Needed: one gear design, used as a pair, that links the grip motor of a robot's claw to the screw that closes the jaws.

- Shafts 64 mm apart, turning at equal speed.
- Both shafts are 8 mm thick with a 3 mm key. The seat on the screw is 8 mm long.
- Each gear turns in a 68 mm recess.
- Peak torque 4.6 N·m, at up to about 90 rpm, for seconds at a time.
- On the screw, the gear also passes on the gripping force, 3.9 kN at peak: from an M6 nut, 10 mm across flats, on one face to a thrust bearing, 8 × 21 mm, on the other.
- The hand hangs at the end of the arm, so grams count.
- Greased and covered. 200 gears a year.

Equal speed at 64 mm centres means two gears of 64 mm pitch diameter. With module 1 that is 64 teeth and 66 mm over the tips, 1 mm clear of the recess.

Gears this large are lightly loaded: 4.6 / 0.032 = 144 N at the teeth, or about 43 MPa at their roots over 8 mm of width. That allows aluminium, at a third of the weight of steel. I take 7075-T6 for the sake of the small contacts. The key presses on its slot with about 105 MPa. The nut's bearing face may be only 8.9 mm across, so it pushes 3.9 kN through 10 or 11 mm² round bore and keyway, about 370 MPa. Both stay below the alloy's yield of about 500 MPa. For the nut, that holds only while the edge of the bore is nearly sharp: broken by 0.1 mm, it leaves 8 mm² and about 470 MPa; by 0.2 mm, only 6 mm² and about 650 MPa. The gear fits either way round, so on both faces the edge is broken by 0.1 mm at most.

So the gear is a disc with no hub: both faces are flat where nut and thrust bearing sit. It is turned, drilled, broached for the key and hobbed.

Outside the thrust bearing, the disc carries only the light load of the teeth, and left solid it would weigh 70 g. Six 15 mm holes on a 41 mm circle take 24 g off that. They stay 2.5 mm clear of the bearing, and leave 2.7 mm of rim under the teeth: 1.2 times the teeth's height, enough not to weaken their roots.

CAD program (build123d, mm):

```python
"""Gear 64."""

from functools import cache, partial
from math import acos, cos, degrees, pi, radians, sin, tan
from build123d import *

GEAR_W = 8
GRIP_TEETH = 64
GEAR_HOLE_D, GEAR_HOLE_R = 15, 20.5  # between the thrust bearing and the rim, to save weight
UP = (0, 0, 1)
SIDES = (-1, 1)
BASE = (Align.CENTER, Align.CENTER, Align.MIN)


def polar(r, angle, centre=(0, 0)):
    return centre[0] + r * cos(radians(angle)), centre[1] + r * sin(radians(angle))


def drill(d, depth, spots, along=UP):
    """Holes that start at the spots; a spot without a height lies on z = 0."""
    with Locations(*[Plane(origin=Vector(p), z_dir=along) for p in spots]):
        Cylinder(d / 2, depth, align=BASE, mode=Mode.SUBTRACT)


def block(x, y, z, mode=Mode.ADD):
    """A box between two values on each axis."""
    with Locations((sum(x) / 2, sum(y) / 2, sum(z) / 2)):
        Box(abs(x[1] - x[0]), abs(y[1] - y[0]), abs(z[1] - z[0]), mode=mode)


KEYWAYS = {8: (3, 5.4), 10: (3, 6.4), 15: (5, 9.8), 20: (6, 12.8)}  # DIN 6885: width, and floor from the axis


def keyed_bore(d, z):
    width, floor = KEYWAYS[d]
    drill(d, z[1] - z[0], [(0, 0, z[0])])
    block((0, floor), (-width / 2, width / 2), z, Mode.SUBTRACT)


def gear_outline(module, teeth):
    """Involute teeth of 20 degrees, each 0.1 module thinner than half the pitch, so that a pair has a backlash of 0.2 module; one tooth lies on x."""
    pitch_r = module * teeth / 2
    base, tip, root = pitch_r * cos(radians(20)), pitch_r + module, pitch_r - 1.25 * module
    involute = lambda r: tan(acos(min(base / r, 1))) - acos(min(base / r, 1))
    half = lambda r: degrees((pi / 2 - 0.1) / teeth + involute(pitch_r) - involute(r))
    radii, edges = (max(root, base), pitch_r, tip), []
    for k in range(teeth):
        middle, step = 360 * k / teeth, 360 / teeth
        for s in SIDES:
            edges.append(Edge.make_three_point_arc(*[polar(r, middle + s * half(r)) for r in radii]))
            if root < base:
                edges.append(Edge.make_line(*[polar(r, middle + s * half(r)) for r in (root, base)]))
        edges.append(Edge.make_line(*[polar(tip, middle + s * half(tip)) for s in SIDES]))
        edges.append(Edge.make_line(polar(root, middle + half(root)), polar(root, middle + step - half(root))))
    return Face(Wire(edges))


@cache
def make_gear(teeth, holes=()):
    with BuildPart() as gear:
        extrude(gear_outline(1, teeth), amount=GEAR_W, dir=UP)
        keyed_bore(8, (0, GEAR_W))
        if holes:
            drill(GEAR_HOLE_D, GEAR_W, holes)
    return gear.part


make_gear_64 = partial(make_gear, GRIP_TEETH, tuple(polar(GEAR_HOLE_R, 60 * k) for k in range(6)))

result = make_gear_64()
```
